A power supply shows its state with a small round lamp in its steel face. The lamp needs a mount that also keeps its leads off the metal.

- Face: 0.8 mm sheet with a 4.6 mm hole.
- Lamp: 3 mm LED, 5.15 long from the back of its flange to its tip; the flange is 3.8 across and 1 thick. Two leads leave the back.
- The tip must stand out of the mount so that it can be seen from the side.
- The mount goes in from the front by hand; the lamp goes in from behind.
- A latch plate sweeps past in front of the face, 3.9 mm from the hole's axis.
- Fan vibration and air at up to 70 °C.
- 200,000 a year.

Both joints are push fits made by hand, and neither may rattle, so the mount is a bush of EPDM rubber, injection moulded.

A front flange 6.2 across and 0.8 thick rests on the face. Its 3.1 mm radius stays 0.8 mm clear of the latch. The neck is 4.68 for a 4.6 hole, a light squeeze. Behind the sheet a lip 5.2 across holds the bush in; it stands out only 0.3 mm all round, so it strips out of the mould. It must also go through the hole by hand. Round the 2.8 bore it has 15.1 mm² of rubber, and the hole has 16.6 mm²; a lip 5.6 across would have 18.5 mm², too much for the hole. A square end would catch on the sheet, so the lip tapers to 4.4 at its end, enters the hole and folds through. The lamp in the bore then keeps it from folding back.

The bore is 2.8, slightly under the lamp's 3. An inner groove 3.8 across and 1 mm long takes the lamp's flange, which fixes its depth; the lip's taper leaves 0.4 mm of rubber round it at the thinnest. The tip then stands 1.15 mm out of the front flange. The rubber reaches 3.4 mm behind the sheet, past the lamp's flange, so the leads start clear of the steel edge.

The part in FreeCAD (millimetres):

```python
"""Lamp holder."""

import FreeCAD as App
import Part
from FreeCAD import Vector

T = 0.8  # the face's sheet
HOLDER_D = 6.2
HOLDER_NECK = 4.6
HOLDER_FRONT = 0.8
HOLDER_REAR = 3.4
HOLDER_LIP, HOLDER_END = 5.2, 4.4  # the lip at the sheet and at its end: it folds through the hole
LED_D, LED_FLANGE, LED_Y = 3, (3.8, 1), 3.2


def bush(d, neck, bore, front_t, rear_d, end_d, rear_t):
    """A rubber bush in the face, whose outside is z = 0."""
    front = Part.makeCylinder(d / 2, front_t)
    rim = [e for e in front.Edges if abs(e.CenterOfMass.z - front_t) < 1e-6]
    front = front.makeFillet(0.4 * front_t, rim)
    middle = Part.makeCylinder(neck / 2, T, Vector(0, 0, -T))
    rear = Part.makeCone(end_d / 2, rear_d / 2, rear_t, Vector(0, 0, -T - rear_t))
    hole = Part.makeCylinder(bore / 2, front_t + T + rear_t + 2, Vector(0, 0, -T - rear_t - 1))
    return front.multiFuse([middle, rear]).cut(hole)


lamp = Vector(0, 0, -LED_Y)

holder = bush(HOLDER_D, HOLDER_NECK + 0.08, LED_D - 0.2, HOLDER_FRONT, HOLDER_LIP, HOLDER_END, HOLDER_REAR)
# a groove holds the lamp's flange
holder = holder.cut(Part.makeCylinder(LED_FLANGE[0] / 2, LED_FLANGE[1], lamp))
holder = holder.cut(Part.makeCylinder(LED_D / 2, HOLDER_REAR, lamp, Vector(0, 0, -1)))

result = holder
Part.show(result)
```
